Design the block about which a sprung wheel arm swings, ±5.3 degrees. Datum is the pivot axis, which runs across the robot.

A 10 mm pin turns in two flanged bushes: 12 mm outside, 11 mm long, with a flange 18 mm across and 1 mm thick. The arm is a channel with its cheeks 56 mm apart inside and its floor 30 mm below the axis. Above, the block meets a flat steel strap 42 mm over the axis. The strap has two countersunk holes for M6 screws, 32 mm apart along the axis, which reach 10 mm into the block.

At the axis expect 115 N fore and aft, and a tilting moment of 14 N m that tries to lift one end of the block. Floor dust, no water. Quantity: 400 a year.

The block is a short length of 25 x 60 mm aluminium bar, sawn to 53.2 mm, so only holes are left to machine. With both bush flanges on, it measures 55.2 mm and leaves 0.8 mm of side play between the cheeks.

One 12 mm H7 bore runs right through, 18 mm above the bottom face, so both bushes are in line by themselves. Its mouths are countersunk to 13 mm to start the bushes. That leaves 6.5 mm of metal beside the bore and 12 mm under it, and the block's underside clears the arm's floor by at least 10 mm as the arm swings.

Two M6 threads, 14 mm deep, enter the top 32 mm apart. The tilting moment pulls on them with 14 N m / 0.043 m, about 330 N on one screw if it works alone about the block's far edge. With 10 mm of thread engaged, aluminium carries that easily. The block is tumbled to take off the burrs and needs no coating.

CAD program (build123d, mm):

```python
"""Pivot block. It stands on z = 0, with the pivot axis along x, 18 above; PLATE_Z and PIVOT_Z are heights over the floor."""

from build123d import *

PLATE_Z = 100
PIVOT_Z = 52
BUSH_D = 12
BLOCK = (53.2, 25, 60)
BLOCK_PITCH = 32
STRAP_T = 6
BLOCK_Z = PLATE_Z - STRAP_T - BLOCK[2]
UP = (Align.CENTER, Align.CENTER, Align.MIN)
DOWN = (Align.CENTER, Align.CENTER, Align.MAX)

with BuildPart() as block:
    Box(*BLOCK, align=UP)
    with Locations(*[Plane((side * BLOCK[0] / 2, 0, PIVOT_Z - BLOCK_Z), z_dir=(side, 0, 0)) for side in (1, -1)]):  # H7 for the bushes
        CounterSinkHole(BUSH_D / 2, BUSH_D / 2 + 0.5, counter_sink_angle=90)
    with Locations((0, 0, BLOCK[2])), GridLocations(BLOCK_PITCH, 0, 2, 1):
        Cylinder(3, 14, align=DOWN, mode=Mode.SUBTRACT)
        Cylinder(2.5, 18, align=DOWN, mode=Mode.SUBTRACT)

result = block.part
```
